A guided vehicle of 240 kg loaded, on casters 964 mm apart, needs the long upright chassis member that joins its ends past a low middle well, 400 a year. With x from the vehicle's middle and z from the floor, its inner face lies 144 mm off the centreline; it meets a floor plate (top z = 33, to x = ±243), cross walls at x = ±238, deck plates above them (underside z = 246), end beams at x = ±547 and, outside, caster plates at z = 98 to 106 from x = ±477, and it holds a bracket by two M5 screws at x = 488 and 522, z = 168. A motor sweeps a 171 mm radius about x = 375 on the centreline, between z = 38 and 118, a platform comes down to z = 153 within x = ±200, a tower's cover wall between x = 235 and 236.5 reaches down to z = 192 across the member's line, and up to three leads in a 20 mm grommet cross at x = -160, z = 55.

One flat plate can carry every one of these joints, so I laser-cut it from 5 mm S235 and weld it in. It is 1,094 mm long.

Under the platform only 85 mm of height is left, with the top edge at z = 118. Take the worst case, all 240 kg in the middle of the span: 2,354 N × 964 mm / 4 = 567 N m. Two webs alone then see 567 N m / 12,040 mm³ = 47 MPa, so 5 mm is enough.

The motor swings out past the inner face. An arch from x = 270 to 475, up to z = 132, leaves it about 8 mm at the tighter side and 14 mm above. The outline is symmetric, so the other end has the same arch, and each end has a 150 × 50 mm slot above it.

The bracket's two M5 holes are tapped straight into the plate, in a jig. The leads get a plain 20 mm hole.

The part in build123d (millimetres):

```python
"""Web."""

from build123d import *

SKIN = 1.5
BASE_X = 555
HOOD_GAP = 1.5  # all round between the welded hood and the welded chassis
HATCH_T = SKIN + HOOD_GAP
DECK_Z, DECK_T = 254, 8
WELL_X, WELL_Z = 222, 125
STEP_Z = 190
SCANNER_X = 500
FLOOR_Z, FLOOR_T, PLATE_T = 30, 3, 5
FLOOR_TOP = FLOOR_Z + FLOOR_T
WEB_Y = 144
BULKHEAD_X = 238
BEAM_X = BASE_X - HATCH_T - PLATE_T
ARCH_X, ARCH_Z = (270, 475), 132
WEB_WAY_X = 160
WEB_WAY_Z = 55
CASTER_H = 98
PIVOT_X = 375
PITCH = {3: 0.5, 4: 0.7, 5: 0.8, 6: 1, 8: 1.25}
UP = (0, 0, 1)
FORE = (1, 0, 0)
FAR = (0, 1, 0)
NEAR = (0, -1, 0)
SIGNS = (-1, 1)
CUT = Mode.SUBTRACT


def at(x, y, z, way=UP, along=None):
    """A place whose z axis points that way."""
    return Location(Plane((x, y, z), x_dir=along or (UP if way[2] == 0 else FORE), z_dir=way))


def sunk(places, depth):
    return [p * Pos(0, 0, -depth) for p in places]


HERE = Location()
SCANNER_BRACKET_SCREWS = [at(SCANNER_X + x, WEB_Y + PLATE_T + 3, 168, FAR) for x in (-12, 22)]
WEB_WAY = at(-WEB_WAY_X, WEB_Y, WEB_WAY_Z, NEAR)


def rod(d, z0, z1, places=(HERE,), mode=Mode.ADD):
    with Locations(*sunk(places, -(z0 + z1) / 2)):
        Cylinder(d / 2, abs(z1 - z0), mode=mode)


def outline(points, plane=Plane.XY):
    """A closed sketch through (u, v) corners; a third number rounds that corner."""
    with BuildSketch(plane) as sketch:
        Polygon(*[p[:2] for p in points], align=None)
        for u, v, r in (p for p in points if len(p) == 3):
            fillet(sketch.vertices().sort_by_distance((u, v, 0))[0], r)
    return sketch.sketch


def prism(points, axis, start, end, mode=Mode.ADD):
    """Extrudes an outline along an axis: (y, z) along X, (x, z) along Y, (x, y) along Z."""
    plane, way = {"X": (Plane.YZ.offset(start), FORE), "Y": (Plane.XZ.offset(-start), FAR), "Z": (Plane.XY.offset(start), UP)}[axis]
    extrude(outline(points, plane), end - start, dir=way, mode=mode)


def mirrored(half):
    """The whole of an outline that is symmetric about u = 0."""
    return half + [(-p[0], *p[1:]) for p in reversed(half)]


def pad(places, length, width, r, z0, z1, mode=Mode.ADD):
    """A block with round corners on each place; round ends where r is half the width."""
    for place in places:
        with BuildSketch(Plane(place * Pos(0, 0, z0))) as sketch:
            SlotOverall(length, width) if 2 * r == width else RectangleRounded(length, width, r)
        extrude(sketch.sketch, z1 - z0, mode=mode)


def drilled(places, d, depth):
    rod(d, -depth, 0, places, CUT)


def tapped(places, thread, depth, blind=False):
    drilled(places, thread, depth)
    if blind:
        drilled(places, thread - PITCH[thread], depth + 3 * PITCH[thread])


under, edge = DECK_Z - DECK_T, WELL_X - 2
with BuildPart() as part:
    prism(mirrored([(ARCH_X[0], FLOOR_TOP), (ARCH_X[0], ARCH_Z, 8), (ARCH_X[1], ARCH_Z, 8), (ARCH_X[1], CASTER_H - 8), (BEAM_X, CASTER_H - 8), (BEAM_X, under),
                    (BULKHEAD_X, under), (BULKHEAD_X, STEP_Z - 2), (edge, STEP_Z - 2, 3), (edge, WELL_Z - 7, 10)]), "Y", WEB_Y, WEB_Y + PLATE_T)
    for i in SIGNS:
        pad([at(i * PIVOT_X, WEB_Y, 188, FAR, FORE)], 150, 50, 25, 0, PLATE_T, CUT)
    drilled([WEB_WAY], 20, PLATE_T)
    tapped(sunk(SCANNER_BRACKET_SCREWS, 3), 5, PLATE_T)

result = part.part
```
